A spraying drone's frame is two flat plates, 50 mm apart. Along each side something must hold them apart, carry the liquid tank and spread the pull of two landing legs.

- Datum: middle of the piece; y runs along the frame.
- M5 leg bolts pass through both plates at y = ±139 and ±177, all on one line. Each sits in a round spacer, 8 mm outside and 50 mm long, which takes the bolt's tension.
- A nut, 7.9 mm across and 2 mm high, stands up from the lower plate at y = 0 on the same line.
- The tank rests above the middle 190 mm with 150 N, doubled in a hard landing.
- Power leads run from 18 mm inboard of the bolt line. Arm clamps begin at y = ±217.
- Outdoors, wet, with crop chemicals.
- 600 a year.

The plates need a spacer that is also a beam. I use 24 x 50 mm box section with a 2 mm wall in 6063-T6, sawn to 380 mm, which passes all four leg bolts and stops short of the arm clamps. Half its width is 12 mm, so the leads stay clear.

With 300 N over the middle and legs centred 316 mm apart, bending is 16.6 N·m. At the weakest section that is about 6 MPa, so a solid bar would only add weight.

The bolt holes are 8.1 mm through both walls, to let the spacers in. Without the spacers, bolt tension would squeeze the hollow section. A 10 mm hole in the lower wall alone clears the nut, so the rail lies flat on the plate. All holes are drilled in one jig.

CAD program (CadQuery, mm):

```python
"""Side rail."""

import cadquery as cq

CLINCH_BODY = (7.9, 2)
DECK_GAP = 50
RAIL_W, RAIL_WALL, RAIL_L, RAIL_X = 24, 2, 380, 184
RAIL_SPACER = (5.3, 8, DECK_GAP)    # takes the leg bolts' pull through the hollow rail
LEG_Y = 158
LEG_BOLT_Y = 19
LEG_TOPS = [(side * RAIL_X, y) for side in (1, -1) for y in (-LEG_Y, LEG_Y)]
LEG_BOLTS = [(x, y + offset) for x, y in LEG_TOPS for offset in (-LEG_BOLT_Y, LEG_BOLT_Y)]
RAIL_HOLES, RAIL_HOLE_D = [y for x, y in LEG_BOLTS if x > 0], RAIL_SPACER[1] + 0.1
RAIL_RELIEF_D = CLINCH_BODY[0] + 2.1        # over the nut of the tank's latch

bolt_holes = (
    cq.Workplane("XY")
    .pushPoints([(0, y) for y in RAIL_HOLES])
    .circle(RAIL_HOLE_D / 2)
    .extrude(DECK_GAP, both=True)
)
relief = cq.Workplane("XY").circle(RAIL_RELIEF_D / 2).extrude(-DECK_GAP)

rail = (
    cq.Workplane("XY")
    .box(RAIL_W, RAIL_L, DECK_GAP)
    .edges("|Y")
    .fillet(RAIL_WALL)
    .cut(cq.Workplane("XY").box(RAIL_W - 2 * RAIL_WALL, RAIL_L, DECK_GAP - 2 * RAIL_WALL))
    .cut(bolt_holes)
    .cut(relief)
)

result = rail
```
